- Hides three screw holes on each side of a robot's painted metal arm.
- Recess in the arm: 0.8 mm deep, corners at (76, -1), (187, -1), (196, 16) and (76, 16) mm, rounded to 3 mm. The right side's recess is the mirror image.
- The holes lie at x = 88, 135 and 180, y = 7.5, each about 8 mm across.
- No load but fingers and cleaning cloths.
- It must come off for repairs without tools that mark the paint.
- Two on each arm, so 3,000 a year.

A flat cover with no load needs no mould. It is cut on a steel-rule die from 0.8 mm polycarbonate sheet, which bridges the 8 mm holes without sagging and bends without cracking when it is peeled off.

The outline keeps 0.2 mm from the recess all round, so that paint and the die's tolerance don't make it bind. Its corners are rounded to 2.8 mm to match.

The piece is plain on both faces. Turned over, it fits the mirror-image recess, so one die serves both sides.

Double-sided tape holds it. The sheet is as thick as the recess is deep, so it stands proud by the tape's thickness.

At the strip's edge, nothing could start the peel but a blade, which would mark the paint: the 0.2 mm gap is too narrow for a fingernail. So the die also cuts a 3 mm hole at (88, 7.5), over the first screw hole, where a wire hook can pull the strip up from beneath. The screw hole gives the hook 2.5 mm of room all round, and over 5 mm of depth.

The tape starts at x = 96 mm, beyond that screw hole, so the hook lifts a free end and needn't tear the sheet off the tape from the middle. A cloth can't get under the free end, as its lower edge lies in the recess.

Left open, the hook's hole would show the screw hole again, so a 6 mm dot of vinyl film in the strip's colour is stuck over it. The dot lies on the strip, clear of the paint, and a fingernail lifts it.

CAD program (CadQuery, mm):

```python
"""Upper arm strip."""

import cadquery as cq

ARM_STRIP, STRIP_T = [(76, -1), (187, -1), (196, 16), (76, 16)], 0.8
HOOK_AT, HOOK_D = (88, 7.5), 3      # over the first screw hole; a wire hook lifts the strip here, and a vinyl dot hides the hole

points = ARM_STRIP
radius = 3
inset = 0.2

result = (
    cq.Workplane("XY")
    .polyline(points)
    .close()
    .offset2D(-inset, "intersection")
    .extrude(STRIP_T)
    .edges("|Z")
    .fillet(radius - inset)
    .faces(">Z")
    .workplane(origin=(0, 0, 0))
    .moveTo(*HOOK_AT)
    .hole(HOOK_D)
)
```
